A glider pumps oil between a bladder in its dry hull and one in the sea. This part connects pump, valves and inner bladder. Datum: hull axis; y to port, z up, mm.

- Aft face: gear pump centred at z −62, inlet z −54, outlet z −70, four M4 on a 44 circle; sea pipe M10×1 at y −37, z −8; potentiometer M12×1 at y 61, z −30.
- Check, solenoid and relief cartridges, M12×1 with 8 mm noses that reach 23.5 deep: one port at the nose, one sideways 13 deep. Solenoid coil 26 across.
- Fore face: bladder stem M12×1.5 on the axis, over a 10.2 × 4.9 filter.
- Held by M6 screws at y ±65, z 6 and y ±33, z −73.
- Tray on top at z 16, M4 at y ±20.
- Hull ribs leave a 97 radius. Four 8 mm guide rods run fore and aft past the plate at y ±56.6, z ±56.6.
- 101 bar, relief at 125. Each side fills separately. 30 a year.

One cross-drilled block replaces a nest of pipes and their joints. It is milled from 36 mm 6061-T6 plate.

The cartridges set two drilling levels: 13 mm from the aft face for their side ports, 27 mm for their noses. I put all three in a row at z −30, so one 6 mm drilling joins every nose, and a second brings the pump's oil up to them. The relief valve sits at y 0, where the vertical drilling from bladder to pump inlet passes its side port. The other two stand at y −23 and −50, which leaves room for the coil.

Five drillings enter from three edges, all with M8×1 mouths. Two take filling couplings, one for each side of the circuit; three are plugged. Behind the valves' bores 5 mm of metal remains.

The plate is 144 mm wide, narrowing to 84 at the bottom to clear the hull's ribs and the two lower guide rods. A 40 × 36 mm window passes through the port side.

CAD program (CadQuery, mm):

```python
"""Valve plate.

The origin lies on the hull's axis, in the aft face. x runs to port, y up and z forward: the brief's y and z are x and y here.
"""

import math
import cadquery as cq


class Thread:
    def __init__(self, d, pitch):
        self.d = d
        self.pitch = pitch

    @property
    def core(self):
        return round(self.d - self.pitch, 1)


class Cut:
    """One diameter of a hole: drilled, flat-bottomed, reamed, tapped or coned."""

    def __init__(self, kind, d, depth):
        self.kind = kind
        self.d = d
        self.depth = depth


class Holes:
    """Like holes in one face; the plane's normal points out of the piece."""

    def __init__(self, face, at, cuts):
        self.face = face
        self.at = at
        self.cuts = cuts


def drilled(d, depth):
    return [Cut("drill", d, depth)]


def sunk(d, depth):
    return [Cut("flat", d, depth)]


def reamed(d, depth, floor="drill", beyond=1):
    return [Cut(floor, d - 0.2, depth + beyond), Cut("ream", d, depth)]


def tapped(thread, depth, core=None, floor="drill"):
    return [Cut(floor, thread.core, core or depth + 2 * thread.pitch), Cut("tap", thread.d, depth)]


def coned(d, angle=90):
    """A countersink or lead-in, d across at the face."""
    return [Cut("cone", d, d / 2 / math.tan(math.radians(angle / 2)))]


def top(z):
    return cq.Plane.XY(origin=(0, 0, z))


def under(z):
    """A face that looks down; its x runs against the piece's."""
    return cq.Plane(origin=(0, 0, z), xDir=(-1, 0, 0), normal=(0, 0, -1))


def side(normal, distance):
    """An upright face; its y is the piece's z."""
    out = cq.Vector(*normal)
    return cq.Plane(origin=out * distance, xDir=cq.Vector(0, 0, 1).cross(out), normal=out)


def flipped(*points):
    return [(-x, y) for x, y in points]


def paired(*points):
    return [(sign * x, y) for x, y in points for sign in (1, -1)]


def polar(radius, angle):
    return radius * math.cos(math.radians(angle)), radius * math.sin(math.radians(angle))


def bolt_circle(diameter, count, start=45, centre=(0, 0)):
    points = [polar(diameter / 2, start + 360 * k / count) for k in range(count)]
    return [(centre[0] + x, centre[1] + y) for x, y in points]


M4 = Thread(4, 0.7)
M8X1, M10X1, M12X1 = Thread(8, 1), Thread(10, 1), Thread(12, 1)
M12 = Thread(12, 1.5)
GLAND_DEPTH = 1.15
PORT_DEPTH = 1.5


def seal_seat(thread):
    """An oil port's counterbore: the ring lies round a plain neck, and the oil presses it outward."""
    return sunk(thread.d + 5.2, PORT_DEPTH)


BELL_CIRCLE = 44
OIL_BORE = 6
FILTER_AT = 16
BASE_PORT = tapped(M12, 13.5, FILTER_AT, "flat") + seal_seat(M12)
VALVE_T, VALVE_HALF, VALVE_TOP, VALVE_BOTTOM = 36, 72, 16, -84
VALVE_OUTLINE = [(VALVE_HALF, VALVE_TOP), (VALVE_HALF, -43), (42, -50), (42, VALVE_BOTTOM)]
OIL_Z, PUMP_Z, PUMP_PORTS, SIDE_LEVEL, NOSE_LEVEL = -30, -62, 8, 13, 27
RELIEF_AT, CHECK_AT, SOLENOID_AT, OIL_POT_AT = (0, OIL_Z), (-23, OIL_Z), (-50, OIL_Z), (61, OIL_Z)
VALVE_NOSE = 8
VALVE_STUD = 8.5
VALVE_CHAMBER = 18
SEA_PORT, VALVE_WINDOW = (-37, -8), (31, -19, 40, 36)
PUMP_SCREWS = bolt_circle(BELL_CIRCLE, 4, centre=(0, PUMP_Z))
STERN_RODS = paired((65, 6), (33, -73))
TRAY_SCREW_Y = 20
STUD_PORT = tapped(M10X1, 10, 12)  # ISO 9974-1
CARTRIDGES = [RELIEF_AT, CHECK_AT, SOLENOID_AT]
VALVE_AFT_HOLES = [
    Holes(
        under(0),
        flipped(*CARTRIDGES),
        tapped(M12X1, VALVE_STUD + 1.5, VALVE_CHAMBER, "flat") + seal_seat(M12X1) + reamed(VALVE_NOSE, NOSE_LEVEL + 3, "flat"),
    ),
    Holes(under(VALVE_CHAMBER), flipped(*CARTRIDGES), coned(VALVE_NOSE + 1.2, 60)),
    Holes(under(0), flipped(SEA_PORT), STUD_PORT),
    Holes(under(0), [(0, PUMP_Z + PUMP_PORTS)], sunk(4, SIDE_LEVEL) + sunk(9, GLAND_DEPTH)),
    Holes(under(0), [(0, PUMP_Z - PUMP_PORTS)], drilled(4, NOSE_LEVEL) + sunk(9, GLAND_DEPTH)),
    Holes(under(0), PUMP_SCREWS, tapped(M4, 10)),
    Holes(under(0), STERN_RODS, drilled(6.6, VALVE_T + 1)),
    Holes(under(0), flipped(OIL_POT_AT), tapped(M12X1, 12, VALVE_T + 1)),
]
VALVE_FORE_HOLES = [Holes(top(VALVE_T), [(0, 0)], BASE_PORT + drilled(5, VALVE_T - SIDE_LEVEL))]
GALLERY_MOUTH = tapped(M8X1, 9, 10.5)
TANK_GALLERY = Holes(side((0, 1, 0), VALVE_TOP), [(0, SIDE_LEVEL)], drilled(OIL_BORE, VALVE_TOP - PUMP_Z - PUMP_PORTS + 3) + GALLERY_MOUTH)
PUMP_GALLERY = Holes(side((0, -1, 0), -VALVE_BOTTOM), [(0, NOSE_LEVEL)], drilled(OIL_BORE, OIL_Z - VALVE_BOTTOM - 2) + GALLERY_MOUTH)
NOSE_GALLERY = Holes(side((-1, 0, 0), VALVE_HALF), [(-OIL_Z, NOSE_LEVEL)], drilled(OIL_BORE, VALVE_HALF - 2) + GALLERY_MOUTH)
SEA_GALLERY = Holes(side((-1, 0, 0), VALVE_HALF), [(-OIL_Z, SIDE_LEVEL)], drilled(OIL_BORE, VALVE_HALF + CHECK_AT[0]) + GALLERY_MOUTH)
RISER_GALLERY = Holes(side((0, 1, 0), VALVE_TOP), [(-SEA_PORT[0], SIDE_LEVEL)], drilled(5, VALVE_TOP - OIL_Z) + GALLERY_MOUTH)
TRAY_THREADS = Holes(side((0, 1, 0), VALVE_TOP), paired((TRAY_SCREW_Y, SIDE_LEVEL)), tapped(M4, 10))
FILL_GALLERIES, PLUGGED_GALLERIES = [TANK_GALLERY, RISER_GALLERY], [PUMP_GALLERY, NOSE_GALLERY, SEA_GALLERY]
VALVE_EDGE_HOLES = [*FILL_GALLERIES, *PLUGGED_GALLERIES, TRAY_THREADS]


def drill(body, *patterns):
    """Cuts hole patterns into the piece being built."""
    for pattern in patterns:
        for cut in pattern.cuts:
            spots = cq.Workplane(pattern.face).pushPoints(pattern.at)
            if cut.kind == "cone":
                cone = cq.Solid.makeCone(cut.d / 2, 0, cut.depth, dir=cq.Vector(0, 0, -1))
                tool = spots.eachpoint(lambda loc: cone.moved(loc), useLocalCoordinates=True)
            else:
                tool = spots.circle(cut.d / 2).extrude(-cut.depth)
            body = body.cut(tool)
    return body


def valve_blank():
    corners = VALVE_OUTLINE + flipped(*VALVE_OUTLINE)
    waist = VALVE_OUTLINE[2][1]
    return (
        cq.Workplane("XY")
        .polyline(flipped(*VALVE_OUTLINE) + VALVE_OUTLINE[::-1])
        .close()
        .extrude(VALVE_T)
        .edges("|Z")
        .filter(lambda e: round(e.Center().y, 3) == waist)
        .fillet(9)
        .edges("|Z")
        .filter(lambda e: (round(e.Center().x, 3), round(e.Center().y, 3)) in corners)
        .fillet(5)
    )


x, y, length, width = VALVE_WINDOW
window = cq.Workplane("XY").center(x, y).slot2D(length, width).extrude(VALVE_T)

plate = valve_blank().cut(window)
plate = drill(plate, *VALVE_AFT_HOLES, *VALVE_FORE_HOLES, *VALVE_EDGE_HOLES)

result = plate
```
